In a hotel delivery robot, a 6 mm steel plate carries two casters and stands 60 mm above the 4 mm base plate. We need the leg that ties the two plates together near their outer edge. Both plates have a 6.6 mm hole for an M6 screw on the leg's axis, and the screws come from outside: 12 mm long below, 16 mm long above. When a caster hits a door saddle the leg sees up to 600 N along its axis, either way. A swivelling caster sweeps to within 19 mm of that axis. We build 8,000 a year, for dry indoor use.

The leg only has to hold a distance and take a pull, so a plain round bar does it: 14 mm aluminium, sawn and faced to 60 mm. Both ends are the same, so it can't go in upside down.

Each end is tapped M6, 12 mm deep, with the drill going to 16 mm. The lower screw reaches 12 − 4 = 8 mm into the leg and the upper one 16 − 6 = 10 mm, so neither bottoms. Around the thread 126 mm² of metal remains, and 600 N gives about 5 MPa.

The diameter comes from the seat, not from strength. After the 0.5 mm chamfer the end face is 13 mm across, which leaves a ring 3.2 mm wide around the plate's 6.6 mm hole. At a radius of 7 mm the leg stands 12 mm clear of the caster.

CAD program (build123d, mm):

```python
"""Bridge leg."""

from functools import cache
from build123d import *

coarse = {3: 0.5, 4: 0.7, 5: 0.8, 6: 1}  # ISO 261 pitches
heavy = 4
plate_z = 38
plate_top = plate_z + heavy
rod_chamfer = 0.5
rod_thread = (12, 16)
caster_h = 102
leg_d = 14
ON = (Align.CENTER, Align.CENTER, Align.MIN)
UNDER = (Align.CENTER, Align.CENTER, Align.MAX)


def level(z):
    return Plane.XY.offset(z)


def discs(plane, points, d):
    with BuildSketch(plane) as sketch:
        with Locations(*points):
            Circle(d / 2)
    return sketch.sketch


def blind_thread(face, points, d, tapped, drilled):
    """Tapped blind holes in a face, each ending in its drill's point."""
    core = (d - coarse[d]) / 2
    extrude(discs(face, points, d), -tapped, mode=Mode.SUBTRACT)
    extrude(discs(face, points, 2 * core), -drilled, mode=Mode.SUBTRACT)
    with Locations(*[face.offset(-drilled) * Pos(p) for p in points]):
        Cone(0, core, 0.6 * core, align=UNDER, mode=Mode.SUBTRACT)


def tapped_rod(d, long):
    """A rod with chamfered ends, tapped M6 in both."""
    with BuildPart() as rod:
        Cylinder(d / 2, long, align=ON)
        chamfer(rod.edges().filter_by(GeomType.CIRCLE), rod_chamfer)
        for end in (Plane.YX, level(long)):
            blind_thread(end, [(0, 0)], 6, *rod_thread)
    return rod.part


@cache
def make_bridge_leg():
    return tapped_rod(leg_d, caster_h - plate_top)


result = make_bridge_leg()
```
